A touch panel on a post turns by hand through 100° on our cabinet. Design the spindle that holds the post down and guides it.

Datum: the underside of the post's block, z up. The block has an M12 x 1 thread, 15 mm deep, and a cable way above it. Below it sit two flanged bushes of 16 mm bore, with outer faces at z = 0 and z = -41. Under the lower one come a 1 mm shim, 16 x 22, and two nested disc springs, 31.5 x 16.3 mm. Pressed to 2.0 mm together, they pull with the 1,280 N we want. A 3.5 mm cable passes through the middle. Moving the panel puts up to 13 N m of bending on the joint. Tightening is from below, where there is free space. Indoors, never oiled; 40 a year.

The spring force should come from a length, not from a fitter's feel. So the journal ends in a shoulder that tightens against the block: 41 + 1 + 2 = 44 mm from the head. Once it is home, the springs are pressed to 2.0 mm.

It is turned from 304 stainless bar, which needs no coating that could wear in dry bushes. The journal is 15.94 mm for the 16 mm bores. The head is 32 mm across, so it supports the springs' full 31.5 mm. Two 3 mm holes in it take a pin spanner. A 7 mm bore passes the cable.

The weakest place is the thread relief, 10.4 mm outside and 7 mm inside. If it took all the bending, 13,000 / 88 = 148 MPa, plus 1,280 / 46 = 28 MPa from the springs, stays below the steel's 205 MPa. That leaves little for tightening, so thread locker secures it, not a high torque. The thread ends 1 mm short of the tapped depth.

CAD program (CadQuery, mm):

```python
"""Swivel spindle, thread up. z = 0 is the upper face of its head; the block's underside, the brief's datum, lies at z = 44."""

import cadquery as cq

FOOT_PLATE = (100, 60, 9)
SPINDLE_THREAD = 12
SWIVEL_SPRING, SWIVEL_SHIM = (16.3, 31.5, 0.8, 1.2), (16, 22, 1)  # two DIN 2093 C 31.5, nested, each pressed from 1.85 to 1.2 with 640 N; DIN 988
SWIVEL_BOSS = (28, 30)
JOURNAL_D = 15.94
SPINDLE_BORE = 7
SPINDLE_TAP = 15
SPINDLE_HEAD = (32, 4)
SPINDLE_RELIEF = (10.4, 2)
SPANNER_HOLES = (3, 2, 10.5)


def turned(*profile):
    """A body of revolution about z from its (radius, z) outline."""
    return cq.Workplane("XZ").polyline(profile).close().revolve(360, (0, 0, 0), (0, 1, 0))


BEARING_L = FOOT_PLATE[2] + SWIVEL_BOSS[1] + 2  # over the flanges of both bushes
SPINDLE_L = BEARING_L + SWIVEL_SHIM[2] + SWIVEL_SPRING[3] + SWIVEL_SPRING[2]

r, m, way, head_r, neck = (d / 2 for d in (JOURNAL_D, SPINDLE_THREAD, SPINDLE_BORE, SPINDLE_HEAD[0], SPINDLE_RELIEF[0]))
low, start, tip = -SPINDLE_HEAD[1], SPINDLE_L + SPINDLE_RELIEF[1], SPINDLE_L + SPINDLE_TAP - 1

# hollow for the cable
spindle = turned((way, low), (head_r, low), (head_r, 0), (r, 0), (r, SPINDLE_L), (neck, SPINDLE_L), (neck, start), (m, start), (m, tip - m + neck), (neck, tip), (way, tip))

# for a pin spanner
pin_d, pin_depth, pin_x = SPANNER_HOLES
spindle = spindle.cut(
    cq.Workplane("XY", origin=(0, 0, low))
    .pushPoints([(-pin_x, 0), (pin_x, 0)])
    .circle(pin_d / 2)
    .extrude(pin_depth)
)

result = spindle
```
